A picker's bucket rides on the end of a cart's deck and must not slide off when the cart brakes, turns or crosses a hose.

- Bucket: 13 litres, round. It stands on a 3 mm rim of 218 mm outside diameter, and its base is 5 mm higher. It widens evenly to 274 mm at 270 mm height. It is lifted out with one hand, many times a day.
- Full weight 13.5 kg; braking up to 4.7 m/s².
- Fixings: four M4 threads at x = ±62, y = ±65 from the bucket's centre. The two at x = +62 are in the deck plate. The two at x = -62 are in a frame rail whose top lies 1.5 mm lower, as the plate ends short of it, at x = -2. Between plate and rail 50 mm are open.
- Soil and water fall in. Yearly need: 20.

Braking pushes the full bucket with 13.5 x 4.7 = 63 N. At the load's centre, about 150 mm up, that is 9.5 N m, while its weight rights it with 132 N x 0.109 m = 14 N m. So it will not tip by itself, and only has to be kept from sliding. A low ring does that.

I make the ring 51 mm high with a 3 mm wall and 230 mm inside. The bucket widens, so its foot drops in with 6 mm of room all round, yet near the ring's top it has only about 1 mm of play. The upper edge is bevelled as a lead-in.

The floor is a 3 mm flange with a 160 mm opening. Soil and water fall through it where it lies over the 50 mm gap between plate and rail. The plate closes the other half, and soil that lands there has to be brushed into the gap while the bucket is out. The bucket's base stands 8 mm above the plate, so a thin layer does not lift it. The four screws go through this flange, inside the bucket's rim, where their heads fit under the raised base. Two round feet, 1.5 mm high, make up the step down to the rail. Printed in PA12, feet and ring come as one piece without a mould.

The model, in FreeCAD:

```python
"""Bucket ring."""

import FreeCAD as App
import Part
from FreeCAD import Vector

SHEET = 1.5  # the deck plate's thickness; the rail's top lies this much lower
CLEAR = {3: 3.4, 4: 4.5, 5: 5.5, 6: 6.6}  # clearance holes, ISO 273 medium
SIDES = (-1, 1)
RAIL = 20
FRAME_L = 900
END_RAIL_X = (FRAME_L - RAIL) / 2
RING_AT, RING_R, RING_WALL, RING_H, RING_HOLE_R = (-378, 78), 118, 3, 51, 80
RING_SCREWS = [(s * (END_RAIL_X + RING_AT[0]), t * 65) for s in SIDES for t in SIDES]

profile = [(RING_HOLE_R, 0), (RING_R, 0), (RING_R, RING_H - 1), (RING_R - 1, RING_H), (RING_R - RING_WALL + 1, RING_H), (RING_R - RING_WALL, RING_H - 2),
           (RING_R - RING_WALL, RING_WALL), (RING_HOLE_R, RING_WALL)]
wire = Part.makePolygon([Vector(x, 0, z) for x, z in profile + profile[:1]])
ring = Part.Face(wire).revolve(Vector(0, 0, 0), Vector(0, 0, 1), 360)

# two feet stand on the end rail
feet = [Part.makeCylinder(9, SHEET, Vector(x, y, -SHEET)) for x, y in RING_SCREWS[:2]]
ring = ring.fuse(feet).removeSplitter()

holes = [Part.makeCylinder(CLEAR[4] / 2, RING_H + 2 * SHEET, Vector(x, y, -2 * SHEET)) for x, y in RING_SCREWS]
ring = ring.cut(holes)

result = ring
Part.show(result)
```
